Between an air cylinder and the screwdriver it feeds, the push has to go through a spring, with a firm stop after 12 mm. The driver's lug is 10 thick, and its underside is the datum. It has a 6.2 hole whose mouth opens to 7. The spring stands on the lug, 34 long as fitted, 11 outside and 8.6 inside.

From above comes the piston rod, M6, its tip 52.5 up, with a 3 mm lock nut. The cylinder's nose ends 63 up. From below, an ISO 7040 M6 locking nut keeps the lug from dropping off. The cylinder pushes and pulls with up to 100 N, and the lug slides once for every screw driven. Somebody must be able to tighten both nuts in a cramped place. Yearly need: 200.

Three diameters on one axis do the three jobs. The rod is turned from 303 stainless, which cuts cleanly and needs no coating where the lug slides on it.

The lowest part is 6 across and runs in the lug's hole. It ends in an M6 thread that reaches 9 below the lug, enough for the whole locking nut. At 22 up the rod steps to 8.2. That is 12 above the lug's top, so the step is the stop, and it is wider than the hole's 7 mm mouth. It also guides the spring from inside with 0.2 to spare all round.

From 44 to 59 the head is 11 across and presses on the full width of the spring. Its M6 thread takes 6.5 mm of the piston rod. With the lock nut on, 1 mm remains under the cylinder's nose. A 2.5 mm cross hole just above the spring takes a pin, which holds the rod while the nuts are tightened.

The model, in build123d:

```python
"""Push rod."""

from build123d import *

UP = (0, 0, 1)
RIGHT = (1, 0, 0)
CUT = Mode.SUBTRACT
PITCH = {3: 0.5, 4: 0.7, 5: 0.8, 6: 1, 8: 1.25, 10: 1.5, 16: 1.5}  # ISO metric; M16 is the fine thread of ISO 6432


def seats(way, points):
    """Places for screws and their holes: each one's z axis points out of the work, along way."""
    return [Location(Plane(point, z_dir=way)) for point in points]


FLOAT = 12
LUG_Z = (582, 592)
SPRING_LENGTH = 34


def turned(corners, mode=Mode.ADD):
    """Revolves (radius, z) corners about the z axis."""
    with BuildSketch(Plane.XZ) as section:
        Polygon(*corners, align=None)
    revolve(section.sketch.faces(), Axis.Z, mode=mode)


def drill(places, d, depth):
    with Locations(*places):
        Cylinder(d / 2, depth, align=(Align.CENTER, Align.CENTER, Align.MAX), mode=CUT)


def tap(places, m, depth, blind=False):
    drill(places, m, depth)
    if blind:
        drill(places, round(m - PITCH[m] + 0.01, 1), depth + 2 * PITCH[m])


ROD_NECK, ROD_TAP = LUG_Z[1] - LUG_Z[0] + SPRING_LENGTH, 8
ROD_TOP = ROD_NECK + 15
ROD_STOP = LUG_Z[1] - LUG_Z[0] + FLOAT  # the step inside the spring ends the driver's float
ROD_PROFILE = [(0, -9), (2.3, -9), (3, -8.3), (3, ROD_STOP), (4.1, ROD_STOP), (4.1, ROD_NECK), (5.5, ROD_NECK), (5.5, ROD_TOP - 0.5), (5, ROD_TOP),
    (0, ROD_TOP)]

with BuildPart() as rod:
    turned(ROD_PROFILE)
    tap(seats(UP, [(0, 0, ROD_TOP)]), 6, ROD_TAP, blind=True)
    drill(seats(RIGHT, [(5.5, 0, ROD_NECK + 2)]), 2.5, 11)  # a pin holds it while the nuts are tightened

result = rod.part
```
